A robot's table axis runs under a sheet cover. At each end of the axis a block closes the run, carries the end buffer and holds the cover. Both ends use the same part: 400 a year.

Datum: the bed's top face, on the cover's centreline.
- Bed: M4 threads 20 mm to each side, screwed from above
- Buffer: M3 stud, 16 mm up, facing the carriage. The worst hit pushes with 500 N
- Cover: 65.6 mm wide inside, its top's inner face 29.8 mm up
- At the front the cover's end wall is held by M3 screws 29.5 mm to each side, 16.5 mm up
- At the rear its two lips are held from the sides by M3 screws 24.5 mm up
- Up to 12 mm along the axis is free

One block has to serve front and rear, so it carries the threads for both. It is milled from 6061-T6, 65 × 10 × 29 mm, with the threads in its face and ends cut in a jig.

The width leaves 0.3 mm a side under the cover, and the height leaves 0.8 mm under its top. The M3 threads for buffer and end wall go right through the 10 mm. The buffer can therefore enter from either face, and no left and right version is needed.

A 500 N hit at 16 mm tips the block about its lower edge, 5 mm from the screws. That asks 500 × 16/5/2 = 800 N of each M4, or about 91 MPa in the thread's 8.8 mm².

The M4 heads are sunk 4.5 mm to stay under the cover. The side threads are only 5.5 mm deep, because the counterbores begin 8.5 mm in from the ends.

The model, in CadQuery:

```python
"""Y end block."""

import cadquery as cq

THREAD_PITCH = {3: 0.5, 4: 0.7, 5: 0.8, 6: 1, 8: 1.25}
CLEARANCE = {3: 3.4, 4: 4.5, 5: 5.5, 6: 6.6, 8: 9}
COUNTERBORE = {3: 6.5, 4: 8, 5: 9.5, 6: 11}
SUNK = {3: 3.5, 4: 4.5, 5: 5.5, 6: 6.5}
DECK = 115
SHELL_T, COVER_T = 1.5, 1.2
SHEET_PLAY = 0.3  # a side, between a folded and coated cover and what it slides over
DECK_GAP = 10
BED_TOP = DECK - SHELL_T - DECK_GAP
RAILS = {15: (15, 10, 40, 4.5, 16, 4, 32, 42.1, 26.7, 20, 25, 4), 12: (12, 8, 25, 4.5, 13, 3, 27, 34.7, 21.7, 15, 20, 3.5), 9: (9, 6.5, 20, 3.5, 10, 2, 20, 39.9, 29.9, 16, 15, 3),
         "12 long": (12, 8, 25, 4.5, 13, 3, 27, 45.4, 32.4, 20, 20, 3.5)}
SEAT_DEEP = 3
BLOCK_TOP = RAILS[15][4] - SEAT_DEEP
CARRIAGE_T = 6
BUFFER_W = BLOCK_TOP + CARRIAGE_T / 2
END_T = 10
Y_COVER_W = 68
Y_COVER_SCREWS = [(-29.5, 120 - BED_TOP), (29.5, 120 - BED_TOP)]
Y_END_SCREW_X, Y_END_H, Y_LIP_SCREW_H = 20, 29, 24.5


def tapped(x, z, size, depth):
    """The thread at its major diameter; the tap drill runs on three pitches."""
    core, floor = round(size - THREAD_PITCH[size], 1), depth + 3 * THREAD_PITCH[size]
    return (
        cq.Workplane("XZ", origin=(x, 0, z))
        .polyline([
            (0, 0), (0, size / 2), (-depth, size / 2), (-depth, core / 2),
            (-floor, core / 2), (-floor - 0.18 * core, 0),
        ])
        .close()
        .revolve(360, (0, 0), (1, 0))
    )


half = Y_COVER_W / 2 - COVER_T - SHEET_PLAY
lip_screw = tapped(half, Y_LIP_SCREW_H, 3, 5.5)

end = (
    cq.Workplane("XY")
    .box(2 * half, END_T, Y_END_H, centered=(True, True, False))
    .cut(lip_screw)
    .cut(lip_screw.mirror("YZ"))
    .faces(">Z")
    .workplane(origin=(0, 0, Y_END_H))
    .pushPoints([(-Y_END_SCREW_X, 0), (Y_END_SCREW_X, 0)])
    .cboreHole(CLEARANCE[4], COUNTERBORE[4], SUNK[4])
    .copyWorkplane(cq.Workplane("XZ", origin=(0, -END_T / 2, 0)))
    .pushPoints(Y_COVER_SCREWS + [(0, BUFFER_W)])
    .hole(3)
)

result = end
```
